This is the front wall of the lower half of a child's wooden paint case, 158 mm long outside. Measure from its outer face and the case's underside. The shut lid lands on the rim at 15 mm. A 3 mm plywood panel lies flush with the underside; its edge runs 4.3 mm behind the outer face and must not show. At each end a side wall, 8 mm thick and flush with the end, butts against this part 4 mm behind the outer face. A formed tray begins 8.5 mm behind that face. A catch plate sits on the front, held by two 2 mm screws that enter 4.2 mm, 10 mm up and 9.5 mm either side of the middle. Opening the catch pulls the plate outwards with about 21 N. We need 100,000 a year, with no fitting by hand.

Pine, with the grain along the rail, sawn from strip that is already moulded with the panel's rebate and rounded edges. The rail is 158 x 8 x 15 mm, which keeps its back 0.5 mm clear of the tray. The rebate is 4 mm deep and 3 mm high, so a 4 mm lip hides the plywood and the panel finishes flush.

Each end is routed back to the same 4 mm lip over 8 mm. The side wall then meets a lip and a shoulder, which locate it in both directions while the glue sets. The outer edges have a 1 mm radius for children's hands.

Two pilots, 1.3 mm across and 5 mm deep, place the catch plate without marking out. They leave 3 mm of wood behind them, so no screw point reaches the inside. Each screw carries about half of the 21 N.

The model, in FreeCAD:

```python
"""Base front rail."""

import FreeCAD as App
import Part
from FreeCAD import Vector

LENGTH = 158
BASE_H = 15
RAIL_T = 8
LAP = 4  # what a rebate leaves of a rail
EDGE_R = 1
PANEL_T = 3
CLASP_PILOT, CLASP_PILOT_DEPTH = 1.3, 5
CLASP_Z = 5  # from the rim down to the catch plate's screws
CLASP_HOLE_X = 9.5
CLASP_HOLES = [(-CLASP_HOLE_X, 0), (CLASP_HOLE_X, 0)]

wood = Part.makeBox(LENGTH, RAIL_T, BASE_H, Vector(-LENGTH / 2, 0, 0))
front_edges = [e for e in wood.Edges if e.CenterOfMass.y < 1e-6]
wood = wood.makeFillet(EDGE_R, front_edges)

# rebate for the panel
rebate = Part.makeBox(LENGTH, RAIL_T, PANEL_T, Vector(-LENGTH / 2, LAP, 0))
laps = [
    Part.makeBox(2 * RAIL_T, RAIL_T, BASE_H, Vector(x - RAIL_T, LAP, 0))
    for x in (-LENGTH / 2, LENGTH / 2)
]
wood = wood.cut([rebate] + laps)

pilots = [
    Part.makeCylinder(
        CLASP_PILOT / 2,
        CLASP_PILOT_DEPTH,
        Vector(x, 0, BASE_H - CLASP_Z),
        Vector(0, 1, 0),
    )
    for x, _ in CLASP_HOLES
]
result = wood.cut(pilots).removeSplitter()

Part.show(result)
```
